An electrical cabinet stands on two long steel supports. Their open ends need a cover against dirt and shoes, one at each end of the cabinet.

Heights are from the floor plate, depths from the cover's outer face.
- The supports are 100 high, and their outer faces are 302 apart. They begin at a depth of 6.
- Each outer face has two M4 threads at a depth of 80, at heights of 20 and 80.
- The cabinet above is 306 wide and rests on the supports at 100. The cover may not stand out past it.
- It carries no weight, but hands and shoes touch it.
- Twenty a year.

The space beside each support is (306 - 302) / 2 = 2 mm, which sets the sheet's thickness. The cover is a U in 2 mm DC01, 306 wide outside and 98 high, laser-cut and bent twice on the press brake.

Its legs are 95 long. That leaves 15 mm of sheet beyond the screws and lets the legs lie on the supports for 89 mm, so a kick against a leg bears on steel and not on the screws. The four holes are 4.5 mm for M4. The bends have an inside radius of 2 mm and stay clear of the supports' ends.

The cut edges at top, bottom and leg tips are chamfered 0.5 mm, because hands meet them. Powder coating finishes it.

The space between floor plate and cabinet is 100 high, and a cover of 100 would have no play in it. A support that is slightly low, or a thick coat, would put the cabinet's weight on the cover's edges. So the cover is 98 high, with its holes 19 and 79 above its lower edge, which leaves 1 mm free above and below.

CAD program (CadQuery, mm):

```python
"""Plinth end."""

import cadquery as cq

CLEAR = {3: 3.4, 4: 4.5, 5: 5.5, 6: 6.6, 8: 9, 10: 11, 12: 13.5}
EDGE_BREAK = 0.5  # on cut edges that a hand meets
CAB_DEPTH = 306
SHEET_T = 2
SHEET_R = 2
PLINTH_H = 100
PLINTH_PLAY = 1  # above and below the cover, so that it never carries the cabinet
PLINTH_WRAP = 95

PLINTH_END_SCREWS = [(PLINTH_WRAP - 15, z) for z in (20, PLINTH_H - 20)]

height = PLINTH_H - 2 * PLINTH_PLAY
inside = (
    cq.Workplane("XY", origin=(SHEET_T, SHEET_T, PLINTH_PLAY))
    .box(CAB_DEPTH - 2 * SHEET_T, PLINTH_WRAP, height, centered=False)
    .edges("|Z and <Y")
    .fillet(SHEET_R)
)
screws = (
    cq.Workplane("YZ")
    .pushPoints(PLINTH_END_SCREWS)
    .circle(CLEAR[4] / 2)
    .extrude(CAB_DEPTH)
)
sheet = (
    cq.Workplane("XY", origin=(0, 0, PLINTH_PLAY))  # z = 0 is the floor plate
    .box(CAB_DEPTH, PLINTH_WRAP, height, centered=False)
    .edges("|Z and <Y")
    .fillet(SHEET_R + SHEET_T)
    .cut(inside)
    .cut(screws)
)

rims = sheet.faces("|Z").edges()
tips = sheet.edges("|Z and >Y")
result = sheet.newObject(rims.vals() + tips.vals()).chamfer(EDGE_BREAK)
```
